Two of these parts, with 104 mm between them, hang from a robot's steel hull at each wheel and carry its two swing arms and its dampers; measured from the robot's centreline and the ground, the hull's side is at 180 mm, its underside at 295 mm, and the corner between them has a 26 mm radius. The arms pivot on M8 screws at 200 mm out, 113 and 263 mm up, a damper hangs on an M10 screw at 272 mm out and 335 mm up, a bumper is held by M8 screws at 133 and 157 mm out, 228 mm up, and a towing shackle needs a 20 mm hole. Over a bump the damper pushes up with 2.0 kN, 72.5 mm from the middle between the two parts, outdoors and with at least 80 mm of ground clearance; 960 are needed a year, for both sides of the robot.

The forces arrive at points in or close to one plane, so a flat plate welded edge-on to the hull does the work, though the wheel's driving force pushes across it. I cut it by laser from 8 mm S355.

The damper's ear reaches furthest out. At its root, 58 mm from the screw, it is 52 mm deep: 6 × 2,000 × 58 / (8 × 52²) = 32 MPa in bending. The damper's line lies 16.5 mm beside the plate's middle, which adds a twist of 33 N m, about 30 MPa in shear. Both are low for this steel.

Across the plate the wheel's drive counts most. Its peak of 120 N m, at a wheel radius of 188 mm, is 640 N at the ground, and the levers of 263 and 150 mm make that 1,120 N at the lower pivot. Each of the two plates takes half. Level with the towing hole, 155 mm above that pivot, 82 mm of width are left: 6 × 560 × 155 / (82 × 8²) = 99 MPa, under a third of the yield strength.

The inner corner has a radius of 25 mm, slightly tighter than the hull's bend, so the plate bears on the flat faces beside it. The lower end stops 14 mm below the pivot, which leaves 99 mm to the ground.

All holes go right through. One shape, turned over, therefore serves left and right. The pivot holes are drilled in line after welding, because heat would shift them.

CAD program (build123d, mm):

```python
"""Cheek. Two of them carry the wishbones and dampers of one wheel. It lies flat: x across the robot, y up."""

from build123d import *

AXLE_Z = 188
TUB_HALF = 180
TUB_LOW = 295
TUB_T = 8
TUB_R = 18
BUMPER_SCREW_X = (133, 157)
BUMPER_SCREW_Z = 228
TOW_HOLE = (134, 268, 20)
PIVOT_X = 200
PIVOT_RISE = 75
PIN_BORE = 8.2
CHEEK_T = 8
DAMPER_X = 272
DAMPER_TOP_Z = 335


def outline(corners, plane=Plane.XY):
    """A face from corners (x, y) or (x, y, radius)."""
    points = [c[:2] for c in corners]
    turns = sum(a[0] * b[1] - a[1] * b[0] for a, b in zip(points, points[1:] + points[:1]))
    with BuildSketch(plane) as face:
        Polygon(*(points if turns > 0 else points[::-1]), align=None)
        for corner in corners:
            if len(corner) > 2:
                fillet(face.vertices().sort_by_distance((*corner[:2], 0))[0], corner[2])
    return face.sketch


CRADLE = (TUB_HALF, TUB_LOW, TUB_R + TUB_T - 1)  # the inside corner, which goes round the hull's bend

low, edge, ear = AXLE_Z - PIVOT_RISE - 14, PIVOT_X + 14, DAMPER_X + 14
with BuildPart() as cheek:
    extrude(outline([(112, TUB_LOW), (112, 196, 20), (PIVOT_X - 13, low, 12), (edge, low, 13), (edge, DAMPER_TOP_Z - 14, 14), (ear, DAMPER_TOP_Z - 14, 12), (ear, DAMPER_TOP_Z + 14, 12),
                     (TUB_HALF, DAMPER_TOP_Z + 50), CRADLE]), CHEEK_T)
    for spots, d in (([(PIVOT_X, AXLE_Z + way * PIVOT_RISE) for way in (1, -1)], PIN_BORE), ([(DAMPER_X, DAMPER_TOP_Z)], 10), ([(x, BUMPER_SCREW_Z) for x in BUMPER_SCREW_X], 8)):
        with Locations(*spots):
            Hole(d / 2)
    with Locations(TOW_HOLE[:2]):
        Hole(TOW_HOLE[2] / 2)  # for a shackle, to tow or lash the robot; it is lifted by slings through its wheels

result = cheek.part
```
